Gripping a rubber cable of 17.5 to 33.5 mm so that it holds 120 N is this piece's first job; passing the nut's thrust on to a cable seal is its second. Its front face is the datum and rests on a flat ring 44.4 mm across, which may move 2.5 mm forward and no more. It slides in a bore that widens from 44.9 mm at the datum to 45.5 mm at its end, at 26.5 mm. The bore has four keyways, 2.8 mm wide and out to radius 23.8, closed in front at 0.5 mm. Over the rear comes a nut with a mouth of 52 mm that leads into a cone, 36 degrees to the axis, from 51.2 down to 34 mm; the cone starts at 44 mm and advances up to 19 mm. The grip must release when the nut is slackened. Outdoor use; 30,000 a year.

Jaws that close by more than 7 mm a side and open again have to flex, so I use unfilled PA6, injection moulded and then conditioned in moisture.

Eight fingers, 1.3 mm thick at the root and 1.9 mm at the jaws, run 26 mm from a solid 6 mm base to the jaws. I estimate up to 3.3 % strain on the thinnest cable, to be tested. The slots widen from 3.6 mm to about 7 mm, so the jaws can close to roughly 14 mm before they touch.

Heels 52 mm across sit outside the bore and meet the nut's cone. A pull on the cable draws them further in, which tightens the grip. Four rows of teeth, 0.7 mm high, bite the sheath and are shallow enough to spring off the mould's core. Their tips stand 32.4 mm apart, so the thickest cable spreads them slightly.

Four tabs in the keyways stop the collet turning with the nut, and bottom after 2.5 mm.

The model, in build123d:

```python
"""Collet."""

from math import radians, sin, tan
from build123d import *

LENGTH = 250
DRAFT = 0.6
SLOPE = tan(radians(DRAFT))
FIT = 0.1
FLANGE_Z = 66.5
FLANGE_T = 3.5
SKIRT_L = 18.5
THREAD_Z = 104
SEAT_Z = 88.5
SEAT_R = 22.3
NUT_L = 55
LEAD_L = 6
CONE_Z = 41
SEAL_L = 12
SEAL_SQUEEZE = 2.5  # 1.5 to 2 in use; the collet's tabs bottom at this much
PRESSURE_RING_T = 3
FINGER_COUNT, FINGER_T, SLOT_ROOT_W, COLLET_BASE = 8, 1.2, 3.6, 6
JAW_R, JAW_SHUT_R = 16.2, 7  # the jaws tip inward as they close, and meet at 14 across
HEEL_R, HEEL_L, TOE_L, HEEL_CORE_SPAN, JAW_CORE_SPAN = 26, 6, 5, 19, 13
TOOTH_COUNT, TOOTH_PITCH, TOOTH_W, TOOTH_H = 4, 3, 2, 0.7
TAB_COUNT, TAB_W, TAB_R, SLOT_ANGLE = 4, 2.4, 23.6, 180 / FINGER_COUNT
FLOOR_AT = FLANGE_Z + FLANGE_T
HANDLE_AT = FLOOR_AT + SKIRT_L
SEAL_AT = HANDLE_AT + SEAT_Z
COLLET_AT = SEAL_AT + SEAL_L + PRESSURE_RING_T
NUT_AT = LENGTH - NUT_L
COLLET_R = SEAT_R - FIT
HEEL_Z = NUT_AT + CONE_Z - LEAD_L - COLLET_AT  # the heels lie on the nut's lead taper
JAW_Z, COLLET_L = HEEL_Z - HEEL_L, HEEL_Z + TOE_L
TAB_Z = HANDLE_AT + THREAD_Z + SEAL_SQUEEZE - COLLET_AT


def section(*corners):
    """A face in the plane of the axis through corners (r, z) or (r, z, fillet radius)."""
    with BuildSketch(Plane.XZ) as sketch:
        Polygon(*[c[:2] for c in corners], align=None)
        for r, z, radius in (c for c in corners if len(c) == 3):
            fillet(sketch.vertices().sort_by_distance((r, z, 0))[0], radius)
    return sketch.sketch


def sector(inner, outer, span):
    """A part of an annulus, symmetric about +x."""
    with BuildSketch() as sketch:
        Circle(outer)
        Circle(inner, mode=Mode.SUBTRACT)
        half = 2 * outer * tan(radians(span / 2))
        Polygon((0, 0), (2 * outer, -half), (2 * outer, half), align=None, mode=Mode.INTERSECT)
    return sketch.sketch


def collet_slot():
    """The gap between two fingers; it is shut when the jaws have closed."""
    root, half = SLOT_ROOT_W / 2, (JAW_R - JAW_SHUT_R) * sin(radians(SLOT_ANGLE))
    side = [(root, COLLET_BASE), (half - HEEL_L * SLOPE, JAW_Z), (half + TOE_L * SLOPE, COLLET_L)]
    with BuildPart() as slot:
        with BuildSketch(Plane.YZ.offset(JAW_R - 2)) as outline:
            Polygon(*side, *[(-y, z) for y, z in side[::-1]], align=None)
            fillet(outline.vertices().group_by(Axis.Y)[0], 0.6)
        extrude(amount=HEEL_R - JAW_R + 4)
    return slot.part


# The nut's cone bends the fingers until their teeth bite the sheath, and pushes the whole collet onto the seal
lean, land_r, bore_r = JAW_Z * SLOPE, JAW_R + TOOTH_H, COLLET_R - FINGER_T
slot = collet_slot()
hollows = [sector(COLLET_R + lean + FIT, HEEL_R + 1, HEEL_CORE_SPAN), sector(land_r + 2, bore_r - 0.5, JAW_CORE_SPAN)]
with BuildPart() as collet:
    revolve(section((bore_r, 0), (COLLET_R, 0), (COLLET_R + lean, JAW_Z), (HEEL_R - HEEL_L * SLOPE, JAW_Z),
                    (HEEL_R, HEEL_Z), (HEEL_R - 1, HEEL_Z + 1), (land_r + 3, HEEL_Z + 2, 1), (land_r + 2, COLLET_L),
                    (land_r, COLLET_L), (land_r, JAW_Z), (bore_r - lean, JAW_Z, 0.8)), Axis.Z)
    with BuildSketch(Plane.XZ), Locations(*[(land_r, JAW_Z + n * TOOTH_PITCH) for n in range(TOOTH_COUNT)]):
        Polygon((0, 0), (0, TOOTH_W), (-TOOTH_H, TOOTH_W / 2), align=None)
    revolve(axis=Axis.Z)
    with PolarLocations(0, FINGER_COUNT, SLOT_ANGLE):
        add(slot, mode=Mode.SUBTRACT)
    # Heels and jaws are cored out from the front
    with BuildSketch(Plane.XY.offset(JAW_Z - 1)), PolarLocations(0, FINGER_COUNT):
        add(hollows)
    extrude(amount=HEEL_L, taper=DRAFT, mode=Mode.SUBTRACT)
    with BuildSketch(Plane.XY.offset(TAB_Z)), PolarLocations(TAB_R, TAB_COUNT, SLOT_ANGLE):
        Rectangle(2, TAB_W, align=(Align.MAX, Align.CENTER))
    extrude(amount=COLLET_BASE - TAB_Z)

result = collet.part
```
